- Clamps a rubber block with two cable looms against a flat face on a robot arm.
- Datum: centre of the block's footprint on that face. The looms run along y.
- Block: 60 wide in x, 29 high, 20 long in y, with 2 mm radii on its upper edges. It is glued into this part.
- Threads in the face: two M5, at x = ±43. Cap-screw heads are 8.5 mm across.
- Pull of the looms: about 100 N in any direction, reversing as the arm moves.
- Dust and splashes; most places have no cover.
- 12,000 a year, eight to a robot.

A hat-shaped strip does the whole job: a roof, two legs and two feet, from one laser-cut blank with four bends. DC01 sheet of 2 mm bends to a 2 mm inside radius, which matches the block's corners. Inside it measures 60 × 29, so the screws bring feet and rubber down together.

The strip is 36 long, 8 mm more than the block at each end, so the sheet covers the rubber fully. Each foot has a 5.5 mm hole 9 mm from the start of its bend, leaving room for the screw head.

If 50 N lifts each leg, 12 mm from its screw, the foot sees 600 N mm over 24 mm³, or 25 MPa. The foot's free corners are rounded to 4 mm, and tumbling and powder coating protect cable and sheet.

CAD program (CadQuery, mm):

```python
"""Cable saddle. The origin is on the underside of the roof, 29 mm above the brief's datum, so the feet stand on z = -29."""

import cadquery as cq

CLEAR = {4: 4.5, 5: 5.5, 6: 6.6, 8: 9, 10: 11, 12: 13.5, 16: 17.5, 20: 22}

SADDLE_T, SADDLE_W, SADDLE_H, SADDLE_L, SADDLE_SPAN = 2, 60, 29, 36, 86


def make_cable_saddle():
    """The flats and bends of a sheet piece; the inside radius is one thickness."""
    t, h = SADDLE_T, SADDLE_H
    inside = SADDLE_W / 2
    outside = inside + t
    foot = inside + 2 * t
    end = foot + 18

    half = (
        cq.Workplane("XZ")
        .moveTo(0, t)
        .lineTo(inside - t, t)
        .tangentArcPoint((outside, -t), relative=False)
        .lineTo(outside, 2 * t - h)
        .tangentArcPoint((foot, t - h), relative=False)
        .lineTo(end, t - h)
        .lineTo(end, -h)
        .lineTo(foot, -h)
        .tangentArcPoint((inside, 2 * t - h), relative=False)
        .lineTo(inside, -t)
        .tangentArcPoint((inside - t, 0), relative=False)
        .lineTo(0, 0)
        .close()
        .extrude(SADDLE_L / 2, both=True)
        .edges("|Z and >X")
        .fillet(4)
    )
    hole = (
        cq.Workplane("XY", origin=(SADDLE_SPAN / 2, 0, -h - 1))
        .circle(CLEAR[5] / 2)
        .extrude(t + 2)
    )
    return half.cut(hole).mirror("YZ", union=True).clean()


result = make_cable_saddle()
```
